Stations in mm from the motor's mounting face, backward.

- Gear: 19 h6 from −35, key 6 × 6 × 25 flush with the tip, M6 thread 15 deep.
- Loads: 335 N across at −17.5, 167.5 N inward, 7.17 N m peak.
- Lip seal for 20 mm; its edge runs at −0.7.
- Bearing 6204 from 4.5 to 18.5, takes thrust both ways.
- Rotor core with end rings: bore 22, from 27.5 to 74.5, pressed on from behind; a tab 3 wide and 1 high clocks it.
- Brake hub: bore 18, from 76.35 to 89.35, key 6 × 6 × 12.
- Bearing 6002 from 113 to 122.
- Resolver rotor: bore 9.52, from 124.9 to 136.9, with an M8 × 1 nut 4 high.
- A cover closes the space at 142.5.
- 10,000 a year.

Every piece but the keys slides on from one end or the other, so the diameters fall both ways from a 26 mm collar between 18.5 and 27.5. The collar stops the front bearing on one side and the rotor's end ring on the other. A circlip groove at 3.2 to 4.5 holds the bearing from the front.

C45 is turned, its seal track is hardened, and all seats but the rotor core's are ground. A 20° ramp brings the lip up from 19 to the 20 mm track, which starts at −1.8.

The journals are 20.01 and 15.01. The core seat is knurled to 22.06, with a groove 1.3 deep for the tab, open toward the rear. The hub seat is 18.03, and the neck behind it 17.8, so the hub passes freely until it reaches its seat.

Bending peaks inside the front bearing, at 335 × 29 / 785 mm³ = 12 MPa, and is 11 MPa at the circlip groove. The interfaces, not strength, set the sizes. The shaft ends at 141.2.

The part in OpenSCAD (millimetres):

```openscad
// Shaft.

$fn = 96;

BRACKET_L = 16;
FRAME_L = 60;
LEAD_IN = 0.4;
FRAME_AT = BRACKET_L;  // stations, from the flange face
HOUSING_AT = FRAME_AT + FRAME_L;
SEAL_AT = -3.2;
FRONT_BEARING = [20, 47, 14, 28.6];  // 6204: bore, outside, width, over the inner ring
FRONT_BEARING_AT = 4.5;
RETAINER_AT = FRONT_BEARING_AT + FRONT_BEARING[2];
STACK_AT = 30;
SHAFT_D = 19;  // 19 h6 x 35 with a DIN 6885 key; both keyways are 6 N9
SHAFT_OUT = 35;
SHAFT_THREAD = 6;
SHAFT_THREAD_PITCH = 1;
SHAFT_THREAD_DEPTH = 15;
KEY_W = 6;
KEY_L = 25;
KEYWAY_DEPTH = 3.5;
HUB_KEY_L = 12;
BEARING_GRIP = 0.01;  // k5 journals
SEAL_RAMP = 1.4;  // leads the lip onto its track at 20 degrees
SEAL_TRACK_AT = SEAL_AT + SEAL_RAMP;
COLLAR_D = 26;
CORE_SEAT_D = 22;  // knurled
CORE_GRIP = 0.06;
HUB_SEAT_D = 18;
HUB_GRIP = 0.03;
BRAKE_NECK_D = 17.8;  // the hub passes over it
NUT_THREAD = 8;
NUT_H = 4;
NUT_RELIEF_D = 6.6;
NUT_RELIEF_W = 2;
CENTRE_DEPTH = 2.4;  // centre hole in the rear end
FRONT_CLIP = [1.2, 19];  // DIN 471: thickness, groove
REAR_CLIP = [1, 14.3];
TAB_W = 3;
TAB_PLAY = 0.05;
TAB_GROOVE_DEPTH = 1.3;
BALANCE_T = 2.5;
BRAKE_FLOOR = 36.2;  // from the housing's front face, as are REAR_BEARING_IN, BEARING_FLOOR and RESOLVER_FLOOR
REAR_BEARING = [15, 32, 9, 20.4];  // 6002
REAR_FLOAT = 0.8;  // before the floating bearing; lengths and heat take 0.3 of it at most
REAR_BEARING_IN = BRAKE_FLOOR + REAR_FLOAT;
WAVE_H = 1.7;
BEARING_FLOOR = REAR_BEARING_IN + REAR_BEARING[2] + WAVE_H;
RESOLVER_FLOOR = BEARING_FLOOR + 1.2;
BRAKE_L = 17.7;
BRAKE_GAP = 0.2;  // 0.15 to 0.25 within the limits of spacer, disc and armature
ARMATURE_T = 3.75;
HUB_L = 13;
HUB_CLEAR = 1.2;  // to the armature; lengths take 0.35 of it at most
BRAKE_AT = HOUSING_AT + BRAKE_FLOOR - BRAKE_L;  // the pole face
ARMATURE_AT = BRAKE_AT - BRAKE_GAP - ARMATURE_T;
HUB_END = ARMATURE_AT - HUB_CLEAR;
HUB_AT = HUB_END - HUB_L;
REAR_BEARING_AT = HOUSING_AT + REAR_BEARING_IN;
RESOLVER_BORE = 9.52;
RESOLVER_ROTOR_L = 12;
RESOLVER_AT = HOUSING_AT + RESOLVER_FLOOR;
NUT_AT = RESOLVER_AT + RESOLVER_ROTOR_L;
SHAFT_END = NUT_AT + NUT_H + 0.3;

COLLAR_END = STACK_AT - BALANCE_T;
FRONT_JOURNAL_D = FRONT_BEARING[0] + BEARING_GRIP;
REAR_JOURNAL_D = REAR_BEARING[0] + BEARING_GRIP;
RESOLVER_SEAT_D = RESOLVER_BORE - 0.02;
THREAD_AT = NUT_AT - NUT_RELIEF_W + 0.4;
HUB_KEY_AT = HUB_AT + HUB_L / 2;
TAB_GROOVE_W = TAB_W + TAB_PLAY;
TAB_GROOVE_AT = STACK_AT - TAB_W / 2 - 0.5;
FRONT_CLIP_AT = FRONT_BEARING_AT - FRONT_CLIP[0];
REAR_CLIP_AT = REAR_BEARING_AT + REAR_BEARING[2];

// From the tip to the collar.
shaft_nose = [
    [SHAFT_D / 2 - 0.6, -SHAFT_OUT],
    [SHAFT_D / 2, 0.6 - SHAFT_OUT],
    [SHAFT_D / 2, SEAL_AT],
    [FRONT_JOURNAL_D / 2, SEAL_TRACK_AT],
    [FRONT_JOURNAL_D / 2, RETAINER_AT],
    [COLLAR_D / 2 - 0.3, RETAINER_AT],
    [COLLAR_D / 2, RETAINER_AT + 0.3],
    [COLLAR_D / 2, COLLAR_END],
];

// A step of the tail, from its shoulder to its chamfered end.
function step(d, shoulder, end, edge) =
    [[d / 2, shoulder], [d / 2, end - edge], [d / 2 - edge, end]];

// From the collar to the rear end.
shaft_tail = concat(
    step(CORE_SEAT_D + CORE_GRIP, COLLAR_END, HUB_AT, 0.6),
    [
        [(HUB_SEAT_D + HUB_GRIP) / 2, HUB_AT],
        [(HUB_SEAT_D + HUB_GRIP) / 2, HUB_END],  // a cone leads in from the brake neck
    ],
    step(BRAKE_NECK_D, HUB_END + LEAD_IN, REAR_BEARING_AT, 0.2),
    step(REAR_JOURNAL_D, REAR_BEARING_AT, RESOLVER_AT, 0.4),
    step(RESOLVER_SEAT_D, RESOLVER_AT, THREAD_AT, 0.3),
    step(NUT_THREAD, THREAD_AT, SHAFT_END, 0.7)
);

// Down to the drill's point, under a blind thread.
function drill_depth(d, pitch, thread_depth) =
    thread_depth + 2 * pitch + 0.3 * (d - pitch);

// Half section of a blind tapped hole that runs from the origin toward +y.
module tapped_hole_section(d, pitch, depth) {
    core = (d - pitch) / 2;
    tip = drill_depth(d, pitch, depth);
    polygon([
        [0, -1], [d / 2, -1], [d / 2, depth], [core, depth],
        [core, tip - 0.6 * core], [0, tip],
    ]);
}

module groove_section(root_d, z0, z1) {
    translate([root_d / 2, z0])
        square([2, z1 - z0]);
}

module shaft_section() {
    difference() {
        polygon(concat(
            [[0, -SHAFT_OUT]],
            shaft_nose,
            shaft_tail,
            [[CENTRE_DEPTH * tan(30), SHAFT_END], [0, SHAFT_END - CENTRE_DEPTH]]
        ));
        groove_section(FRONT_CLIP[1], FRONT_CLIP_AT - 0.1, FRONT_CLIP_AT + FRONT_CLIP[0]);
        groove_section(REAR_CLIP[1], REAR_CLIP_AT, REAR_CLIP_AT + REAR_CLIP[0] + 0.1);
        groove_section(NUT_RELIEF_D, THREAD_AT, THREAD_AT + NUT_RELIEF_W);
        translate([0, -SHAFT_OUT])
            tapped_hole_section(SHAFT_THREAD, SHAFT_THREAD_PITCH, SHAFT_THREAD_DEPTH);
    }
}

// A round-ended slot along z, cut outward from its floor at x = bottom.
module keyway(bottom, middle, length, width, height) {
    translate([bottom, 0, middle])
        rotate([90, 0, 90])
            linear_extrude(height)
                hull()
                    for (side = [-1, 1])
                        translate([0, side * (length - width) / 2])
                            circle(d = width);
}

difference() {
    rotate_extrude()
        shaft_section();
    keyway(SHAFT_D / 2 - KEYWAY_DEPTH, -SHAFT_OUT, 2 * KEY_L, KEY_W, KEY_W);
    keyway(HUB_SEAT_D / 2 - KEYWAY_DEPTH, HUB_KEY_AT, HUB_KEY_L, KEY_W, KEY_W);
    // for the packs' tabs, open toward the hub
    keyway(CORE_SEAT_D / 2 - TAB_GROOVE_DEPTH, (TAB_GROOVE_AT + HUB_END) / 2,
           HUB_END - TAB_GROOVE_AT, TAB_GROOVE_W, 2 * TAB_GROOVE_DEPTH);
}
```
